Rotor shaft of a 750 W servo motor. Datum: mounting face; plus is toward the driven machine.
- Driven hub: 19 h6, from +35 to a stop at +4.5 mm; key 6 × 6 × 25 centred at +19.5; M6 thread in the end.
- Lip seal: 20 mm, +2.5 to −4.5.
- Front bearing: 20 mm bore, −6 to −18, held both ways; 1.2 mm circlip in front.
- Rotor sheets: 22 ±0.03 mm bore, −31 to −89.8, from the rear. A 3.9 mm tongue reaches to 9.8 mm from the axis, in line with the key. A 4 mm ring at each end.
- Rear bearing: 15 mm bore, −101 to −112.
- Encoder hub: 8 mm bore, stops at −131; M3 screw.
- Loads: 392 N radial at +32, 147 N axial, 7.17 N m.
- 30,000 a year.

Everything slides on from one end or the other, so the diameters step up toward a 25 mm collar between −18 and −27 mm. It stops the front bearing on one side and the rotor's front ring on the other.

With bearing centres 94.5 mm apart, bending peaks at the front one: 392 × 44 = 17.2 N m. Even on the smallest section near it, the 19 mm circlip groove, that is only 26 MPa before notch effects. C45 is ample, and it hardens by induction where the seal runs.

The shaft is turned from both ends, then its seats are ground between centres: 18.99, 20.005, 22.04, 15.005 and 7.98 mm. A relief 1.3 mm wide and 0.3 mm deep at each shoulder lets the wheel run out. The 22.04 mm seat grips the rotor sheets even at the top of their tolerance.

Both keyways lie on one line. The rotor's is 4 mm wide and runs out at the rear of its seat, so the tongues can enter.

CAD program (FreeCAD, mm):

```python
"""Shaft. z = 0 is the mounting face; both keyways lie on +x."""

import math
import FreeCAD as App
import Part
from FreeCAD import Vector

OUTPUT_D, OUTPUT_L, OUTPUT_SHOULDER_AT = 18.99, 35, 4.5  # a hub with a 1 mm chamfer stops with its face at +3.9; the motor's flange reaches to +3
KEY_W, KEY_L, KEY_AT, KEYWAY_W, KEYWAY_FLOOR = 6, 25, 19.5, 5.96, 6  # keyway P9
END_THREAD, END_THREAD_L, END_DRILL_L = 6, 10, 14
PITCH = {3: 0.5, 4: 0.7, 6: 1}
TAP_DRILL = {size: size - pitch for size, pitch in PITCH.items()}
FRONT_BEARING = (20, 27, 42, 12)
REAR_BEARING = (15, 21.4, 35, 11)
FRONT_BEARING_AT, REAR_BEARING_AT = -6, -101  # front faces
SHOULDER_AT = FRONT_BEARING_AT - FRONT_BEARING[3]
SHAFT_CLIP_T, SHAFT_CLIP_GROOVE, SHAFT_CLIP_SLOT = 1.2, 19, 1.3  # DIN 471
SHEET_T = 0.35
SHEETS = 168
STACK_AT = -31
STACK_L = SHEETS * SHEET_T
STACK_END = STACK_AT - STACK_L
CORE_BORE = 22
CORE_FIT = 0.04
CORE_KEYWAY_W = 4
CORE_KEYWAY_FLOOR = 9.6
BALANCE_T = 4
COLLAR_D, REAR_SHOULDER_D, NECK_D, STUB_D, SEAT_FIT = 25, 19, 12, 7.98, 0.005
COLLAR_END_AT, CORE_SEAT_END_AT = STACK_AT + BALANCE_T, STACK_END - BALANCE_T - 1
NECK_AT, STUB_AT, STUB_END_AT = -113, -119, -131
STUB_THREAD, STUB_THREAD_L, STUB_DRILL_L = 3, 8, 10.5
RELIEF_W, RELIEF_DEPTH, SEAT_LEAD, SHOULDER_LEAD, SEAT_LEAD_ANGLE = 1.3, 0.3, 0.3, 0.1, 20


def slope(length, degrees):
    return length * math.tan(math.radians(degrees))


def half_section(corners):
    """Corners (radius, z) of a piece that is revolved about z."""
    points = [Vector(radius, 0, z) for radius, z in corners]
    return Part.Face(Part.makePolygon(points + points[:1]))


def to_radius(contour, radius):
    """A turned contour closed to the axis or to a radius outside the piece."""
    return half_section([(radius, contour[0][1]), *contour, (radius, contour[-1][1])])


def turned(section):
    return section.revolve(Vector(0, 0, 0), Vector(0, 0, 1), 360)


OUTPUT_SEAT = (OUTPUT_D, OUTPUT_L, OUTPUT_SHOULDER_AT)
FRONT_SEAT = (FRONT_BEARING[0] + SEAT_FIT, OUTPUT_SHOULDER_AT, SHOULDER_AT)
CORE_SEAT = (CORE_BORE + CORE_FIT, CORE_SEAT_END_AT, COLLAR_END_AT)
REAR_SEAT = (REAR_BEARING[0] + SEAT_FIT, NECK_AT, REAR_BEARING_AT)
STUB_SEAT = (STUB_D, STUB_END_AT, STUB_AT)
GROUND_SEATS = [OUTPUT_SEAT, FRONT_SEAT, CORE_SEAT, REAR_SEAT, STUB_SEAT]
FRONT_STEPS = [OUTPUT_SEAT, FRONT_SEAT, (COLLAR_D, SHOULDER_AT, COLLAR_END_AT)]
REAR_STEPS = [STUB_SEAT, (NECK_D, STUB_AT, NECK_AT), REAR_SEAT, (REAR_SHOULDER_D, REAR_BEARING_AT, CORE_SEAT_END_AT), CORE_SEAT]
SHAFT_GROOVES = [(round(d - 2 * RELIEF_DEPTH, 1), shoulder - RELIEF_W * (end < shoulder)) for d, end, shoulder in GROUND_SEATS]
SHAFT_GROOVES.append((SHAFT_CLIP_GROOVE, FRONT_BEARING_AT + SHAFT_CLIP_T - SHAFT_CLIP_SLOT))


def seat_contour(seat):
    """A seat with the lead-in at its free end; the front seat's is small, as the driven hub stops against that end."""
    d, end, shoulder = seat
    lead = SHOULDER_LEAD if seat == FRONT_SEAT else SEAT_LEAD
    return [(d / 2 - lead, end), (d / 2, end + math.copysign(lead / slope(1, SEAT_LEAD_ANGLE), shoulder - end)), (d / 2, shoulder)]


def stepped(steps):
    return [point for seat in steps for point in seat_contour(seat)]


def keyway(floor, low, high, width):
    """A keyway cutter from its floor outwards; low and high are the centres of its round ends."""
    r = width / 2
    a, b = Vector(floor, -r, low), Vector(floor, -r, high)
    c, d = Vector(floor, r, high), Vector(floor, r, low)
    wire = Part.Wire([
        Part.LineSegment(a, b).toShape(),
        Part.Arc(b, Vector(floor, 0, high + r), c).toShape(),
        Part.LineSegment(c, d).toShape(),
        Part.Arc(d, Vector(floor, 0, low - r), a).toShape(),
    ])
    return Part.Face(wire).extrude(Vector(KEY_W, 0, 0))


def threaded_hole(size, thread_l, drill_l, end, inward):
    """A countersunk hole from the shaft's end; inward is the sign of its direction along z."""
    return turned(to_radius([
        (size / 2 + 0.5, end),
        (size / 2, end + inward * 0.5 / slope(1, 60 / 2)),
        (size / 2, end + inward * thread_l),
        (TAP_DRILL[size] / 2, end + inward * thread_l),
        (TAP_DRILL[size] / 2, end + inward * drill_l),
    ], 0))


shaft = turned(to_radius(stepped(FRONT_STEPS) + stepped(REAR_STEPS)[::-1], 0))
for d, z in SHAFT_GROOVES:
    shaft = shaft.cut(turned(to_radius([(d / 2, z), (d / 2, z + RELIEF_W)], COLLAR_D)))
shaft = shaft.removeSplitter()

key_reach = (KEY_L - KEY_W) / 2
shaft = shaft.cut(keyway(KEYWAY_FLOOR, KEY_AT - key_reach, KEY_AT + key_reach, KEYWAY_W))
shaft = shaft.cut(keyway(CORE_KEYWAY_FLOOR, CORE_SEAT_END_AT, STACK_AT, CORE_KEYWAY_W))

shaft = shaft.cut(threaded_hole(END_THREAD, END_THREAD_L, END_DRILL_L, OUTPUT_L, -1))
shaft = shaft.cut(threaded_hole(STUB_THREAD, STUB_THREAD_L, STUB_DRILL_L, STUB_END_AT, 1))

result = shaft.removeSplitter()
Part.show(result)
```
